A field robot's swinging arm turns on one upright pin between two horizontal aluminium plates.

- The plates are 10 mm thick with 219 mm between them. Each has a 16 mm hole on the hinge axis.
- The arm has two polymer bushes of 20 mm bore and 20 mm length. Each begins 2 mm from a plate's inner face.
- An emergency stop puts 10.5 kN sideways on each bush, in opposite directions.
- The pin also keeps the plates at their distance. The upper plate is fitted last.
- The arm turns only when it is reset or folded.
- Rain, mud and fertiliser; no greasing.
- 24 a year.

Polymer bushes want a smooth shaft that resists rust, so I turn the pin from stainless 303, which cuts and taps easily. The body is 19.97 mm, a running fit in the bushes. The plates take 9.0 kN each (10.5 x 195/228, between the middles of the pin's two ends), and 16.5 mm further in that bends the pin with 148 Nm. Allowing for the threaded bore, this is about 190 MPa, under the 240 MPa or so at which 303 yields.

The body is exactly 219 mm long and ends in shoulders, so the pin is also the spacer between the plates. Beyond each shoulder a 15.97 mm end enters the plate's hole. It is 9 mm long in a 10 mm plate, so a washer screwed to the pin's end bears on the plate and pulls it against the shoulder. Both ends are tapped M8 for that, and small chamfers help the pin through bushes and holes.

The model, in CadQuery:

```python
"""Hinge pin."""

from math import radians, tan
import cadquery as cq

PITCH = {3: 0.5, 4: 0.7, 5: 0.8, 6: 1, 8: 1.25, 10: 1.5, 12: 1.75}
THREAD_DEPTH = {3: 8, 4: 9.5, 5: 15, 6: 12, 8: 18, 10: 22}
NODE_HEIGHT = 219
PIN_D, PIN_END_D, PIN_END = 19.97, 16, 9
PIN_TIP = PIN_END_D - 0.03


def drill_point(d):
    return (d - PITCH[d]) / 2 / tan(radians(70))


def tapped(d):
    """The room of a blind tapped hole, from z = 0 down: the thread, then three pitches of tap drill."""
    depth = THREAD_DEPTH[d]
    core, end = d - PITCH[d], depth + 3 * PITCH[d]
    return (
        cq.Workplane("XZ")
        .polyline([
            (0, 0), (d / 2, 0), (d / 2, -depth), (core / 2, -depth),
            (core / 2, -end), (0, -end - drill_point(d)),
        ])
        .close()
        .revolve(360, (0, 0, 0), (0, 1, 0))
    )


def make_hinge_pin():
    ends = (
        cq.Workplane("XY", origin=(0, 0, -PIN_END))
        .circle(PIN_TIP / 2)
        .extrude(NODE_HEIGHT + 2 * PIN_END)
        .faces("<Z or >Z")
        .edges()
        .chamfer(0.5)
    )
    pin = (
        cq.Workplane("XY")
        .circle(PIN_D / 2)
        .extrude(NODE_HEIGHT)
        .faces("<Z or >Z")
        .edges()
        .chamfer(0.5)
        .union(ends)
    )
    hole = tapped(8)
    return (
        pin
        .cut(hole.translate((0, 0, NODE_HEIGHT + PIN_END)))
        .cut(hole.rotate((0, 0, 0), (1, 0, 0), 180).translate((0, 0, -PIN_END)))
    )


result = make_hinge_pin()
```
